On the inner side of an isolator's door, an interlock slider and its two control pins need a housing that also takes the pull when someone tries to open the door in ON; 4,000 a year, inside a sealed box. From the shaft's axis and the door's front face, the 1 mm door has screw holes at (5, 19.5) and (−5, −19.5) mm, a 20 mm cross pin passes the middle, and the 3 mm thick slider lies 1.2 mm behind, reaching 17 mm left and 32.5 mm right, and swings 8.5° on its 4 mm stub at (28.5, 3) mm, with a 7 mm wide ramp at (−4, 10) mm reaching 8.7 mm back and a 3.2 × 12.5 mm spring lying between 16 and 28.5 mm right, 13 mm down. The control pins' 5.5 mm spigots, coned at 35° above, stand at (13.5, 10) and (19, 0) mm, end 8.2 mm behind and move 5.2 mm further against springs; the switching unit begins 17.5 mm behind, its 15 mm central hub 11 mm.

Pivot, guides and spring seats must keep their places relative to each other, so they are moulded in one piece of glass-filled PA6.

It is a shallow tray of 56 × 48 mm whose 2 mm walls stand on the door. The 3 mm floor lies 4.4 mm behind the door's face, which leaves 0.2 mm behind the slider. When the door is pulled in ON, the cross pin presses the slider on this floor. Bosses round the two screws reach the door, so tightening can't pinch the slider.

Two cups with 5.7 mm bores guide the spigots. Their floors, 13.4 mm behind, seat the springs and stop the pins after 5.2 mm. Countersunk mouths at 35° take the cones. The cups end at 14.9 mm, 2.6 mm clear of the switching unit.

A 24 mm hole passes the cross pin, a 10.5 × 12 mm window gives the slider's ramp room to swing, and a 4.15 mm hole takes its stub. A small wall in the tray supports the slider's spring.

The part in CadQuery (millimetres):

```python
"""Back plate."""

from math import radians, tan
import cadquery as cq

DRAFT = 0.7
SHEET = 1  # the door's thickness
PLATE = 3
TOOL_X = -10
TOOL_Y = 13.5
RIB = 1.5
DOOR_HOLE = 26
BEZEL_SCREWS = [(5, 19.5), (-5, -19.5)]
PLUNGER_X = 19
SLIDER_PIVOT = (28.5, 3)
SLIDER_STUB = 4
SLIDER_SPRING_Y = -13
SLIDER_SPRING_L = 12.5
LATCH_X = -4
LATCH_W = 7
SLIDER_Z = -SHEET - 0.2
BACK_Z = SLIDER_Z - PLATE - 0.2
BACK_W, BACK_H, BACK_X = 56, 48, 7.5
RELEASE_AT, PADLOCK_AT = (TOOL_Y, -TOOL_X), (PLUNGER_X, 0)  # the control pins: through the handle, a tool presses the first in ON, the padlock flap the second in OFF
CONES = [RELEASE_AT, PADLOCK_AT]
CONE_ANGLE = 35
RELEASE_TRAVEL = 5.2
SPIGOT_D = 5.5
SPIGOT_TIP = -8.2
CUP_Z = SPIGOT_TIP - RELEASE_TRAVEL
FLOOR = 2
BOSS_D = 7


def post(d, z0, z1, at=((0, 0),), taper=DRAFT):
    """Round bosses or holes from z0 to z1, which narrow on the way by the taper."""
    r, h = d / 2, abs(z1 - z0)
    cone = cq.Solid.makeCone(r, r - h * tan(radians(taper)), h, dir=cq.Vector(0, 0, z1 - z0))
    return cq.Workplane("XY", origin=(0, 0, z0)).pushPoints(at).eachpoint(lambda loc: cone.moved(loc), True)


def outline(w, h, r=0):
    """Rectangle; r rounds its corners."""
    sketch = cq.Sketch().rect(w, h)
    return sketch.vertices().fillet(r) if r else sketch


def pad(w, h, z0, z1, at=(0, 0), taper=DRAFT, r=0):
    """Rectangular rib or pocket, likewise; r rounds its corners."""
    inset = abs(z1 - z0) * tan(radians(taper))
    end = outline(w - 2 * inset, h - 2 * inset, r - inset if r else 0)
    return (
        cq.Workplane("XY", origin=(*at, z0))
        .placeSketch(outline(w, h, r), end.moved(cq.Location(cq.Vector(0, 0, z1 - z0))))
        .loft()
    )


back, seat = BACK_Z - PLATE, SLIDER_PIVOT[0] - SLIDER_SPRING_L
result = (
    cq.Workplane("XY", origin=(BACK_X, 0, back))
    .placeSketch(outline(BACK_W, BACK_H, 5))
    .extrude(-SHEET - back, taper=DRAFT)
    .cut(pad(BACK_W - 2 * FLOOR, BACK_H - 2 * FLOOR, -SHEET, BACK_Z, (BACK_X, 0), r=3))
    .union(pad(10, 7, BACK_Z, -SHEET, (seat + 3, SLIDER_SPRING_Y)))  # channel and seat of the slider's spring
    .cut(pad(10, 4, BACK_Z, -SHEET, (seat + 5, SLIDER_SPRING_Y), -DRAFT))
    .union(post(BOSS_D - 0.4, BACK_Z, -SHEET, BEZEL_SCREWS))
    .union(post(SPIGOT_D + 4, back, CUP_Z - RIB, CONES))  # cups guide and stop the pins, and seat their springs
    .cut(post(SPIGOT_D + 0.2, CUP_Z, BACK_Z, CONES, -DRAFT))
    .cut(post(SPIGOT_D + 3.4, BACK_Z, back, CONES, CONE_ANGLE))
    .cut(post(DOOR_HOLE - 2, back, BACK_Z, taper=-DRAFT))
    .cut(pad(LATCH_W + 3.5, 12, back, BACK_Z, (LATCH_X + 0.5, 12), -DRAFT, 2))  # the slider's ramp swings in here
    .cut(post(SLIDER_STUB + 0.15, back, BACK_Z, [SLIDER_PIVOT], -DRAFT))
    .cut(post(3.7, back, -SHEET, BEZEL_SCREWS, -DRAFT))
)
```
